Carts rest on two long rubber-faced strips on top of our robot. You are designing the backing between rubber and beam.

The beam is a bent channel, 142 mm wide, but only the middle 114 mm of its top is flat. With its side guards and end caps it measures 146 x 1,396 mm, and the fixed cover round it begins 3 mm outside that. From the beam's centre, M6 threads lie at ±33 mm across and at ±63, ±250, ±430 and ±650 mm along. Near each end two round items can stand up from the beam, on its centre line: one 42 mm across at 500 mm, one 52 mm across at 562 mm. A 4 mm rubber strip is bonded on top. It has a slot through it, 26 mm across by 8 mm along, centred at -13 mm across and -366 mm along, which the backing must leave open.

A strip carries up to 700 kg, and the cart's rail may bear near an edge. 600 a year.

The beam's bends leave about a fifth of its width without support, so the plate has to bridge them and give the rubber one flat face. I cut it by laser from S355, 146 x 1,396 mm, flush with the guards, so the 3 mm gap to the cover stays even.

It is 6 mm thick. Its edges overhang the beam's flat by 16 mm. With 6.9 kN spread along 1,200 mm of one edge, that is 92 N mm for each millimetre of length, or 15 MPa. The thickness also takes an M6 countersunk head completely, so the sixteen heads do not stand above the plate.

At each end a pocket, 80 mm wide and 150 mm long with rounded ends, runs from 455 to 605 mm and clears both round items. There is also a small slot, 26 x 8 mm, off the centre line, under the one in the rubber. The holes are drilled and countersunk in a jig, and the plate is powder coated.

CAD program (CadQuery, mm):

```python
"""Strip plate."""

import cadquery as cq

STRIP_L = 1396
STRIP_W = 146
STRIP_T = 6
POCKET_L, POCKET_W, POCKET_R, POCKET_Y = 150, 80, 50, 530
PEEP_SLOT, PEEP_AT = (26, 8), (-13, -366)
STRIP_SCREW_X = 33
STRIP_SCREW_Y = 63
COVERED_SCREW_Y = (250, 430, 650)  # under the rubber
SIDES = (1, -1)
CLEAR = {3: 3.4, 4: 4.5, 5: 5.5, 6: 6.6, 8: 9, 10: 11, 12: 13.5}
SUNK_M6 = 13.5

STRIP_SCREWS = [
    (i * STRIP_SCREW_X, j * y)
    for y in (STRIP_SCREW_Y, *COVERED_SCREW_Y)
    for i in SIDES
    for j in SIDES
]

pocket = (
    cq.Workplane("XY")
    .slot2D(POCKET_L, 2 * POCKET_R, 90)
    .extrude(STRIP_T)
    .intersect(cq.Workplane("XY").box(POCKET_W, STRIP_L, STRIP_T, centered=(True, True, False)))
    .edges("|Z")
    .fillet(8)
)

result = (
    cq.Workplane("XY")
    .box(STRIP_W, STRIP_L, STRIP_T, centered=(True, True, False))
    .edges("|Z")
    .fillet(3)
    .cut(pocket.translate((0, POCKET_Y, 0)))
    .cut(pocket.translate((0, -POCKET_Y, 0)))
    .faces(">Z")
    .workplane(origin=(0, 0, STRIP_T))
    .pushPoints([PEEP_AT])
    .slot2D(*PEEP_SLOT)
    .cutThruAll()
    .faces(">Z")
    .workplane(origin=(0, 0, STRIP_T))
    .pushPoints(STRIP_SCREWS)
    .cskHole(CLEAR[6], SUNK_M6, 90)
)
```
